A small tracked chassis carries each drive motor on an upright steel plate at the rear. This member holds the lower ends of both plates and passes their load to the cross member above it.

Datum: x from the chassis centreline, y to the rear, z from the floor.
- Member above: 40 mm square steel tube, y 285 to 325, underside at z = 190.
- Plates: 20 mm thick, x = 207 to 227 on each side. Their front edges lie at y = 325 and start at z = 150.
- Wheels turn beyond x = 252 on each side.
- Keep above z = 130 for ground clearance.
- A gusset braces each plate's inner side. Its front edge lies at y = 325, from x = 157 to 199 and z = 162 to 170.
- Worst load on each plate: 9.2 kN forwards at x = 326, z = 186, together with 195 N m about x.
- Outdoors, wet and muddy.
- 100 a year.

The plate pushes forwards and twists, so this member and the one above work as a pair. A 40 mm square tube directly below puts their centres 40 mm apart and lines up with the foot of the plate. Its share of the push is 9.2 x 24 / 40 = 5.5 kN, and the torque adds 195 / 0.04 = 4.9 kN. The push acts 109 mm outboard of the plate and the gusset 39 mm inboard, which adds 5.5 x 109 / 39 = 15.4 kN. Over the plate's 20 mm, the top and bottom walls of a 3 mm tube would then see 25,800 / 120 = 215 MPa. That is close to S235's 235.

The gusset pulls back with the same 15.4 kN, on the middle of the rear wall. By yield lines a 3 mm wall holds only 235 x 3² x (2 x 42 / 40 + 4 x √(1 - 8 / 40)) = 12.0 kN, so it is 3.4 kN short and would bulge under the worst load. I therefore give the tube a 5 mm wall. That holds 33 kN at the gusset and brings the top and bottom walls down to 25,800 / 200 = 129 MPa. This tube is still to be tested under the worst load.

I saw it 474 mm long. That leaves 10 mm beyond each plate for the weld and 15 mm to the wheels. It is welded to the member above, the plates and their gussets. The ends stay open, so the tube needs no vent hole for welding and water can run out.

The part in CadQuery (millimetres):

```python
"""Lower cross member. The origin is the tube's centre, which lies at x = 0, y = 305, z = 170 in the brief."""

import cadquery as cq

beam_width = 40
beam_x = 217
cross = 40
tube_wall = 5  # each plate's gusset pulls on the middle of the rear wall
corner_per_wall = 1.5  # outer corner radius of the tubes
lower_cross_length = 2 * beam_x + beam_width


def rounded_bar(plane, width, height, radius, length):
    return (
        cq.Workplane(plane)
        .rect(width, height)
        .extrude(length / 2, both=True)
        .edges("|X")
        .fillet(radius)
    )


outer = rounded_bar("YZ", cross, cross, corner_per_wall * tube_wall, lower_cross_length)
bore = rounded_bar(
    "YZ",
    cross - 2 * tube_wall,
    cross - 2 * tube_wall,
    (corner_per_wall - 1) * tube_wall,
    lower_cross_length,
)

result = outer.cut(bore)
```
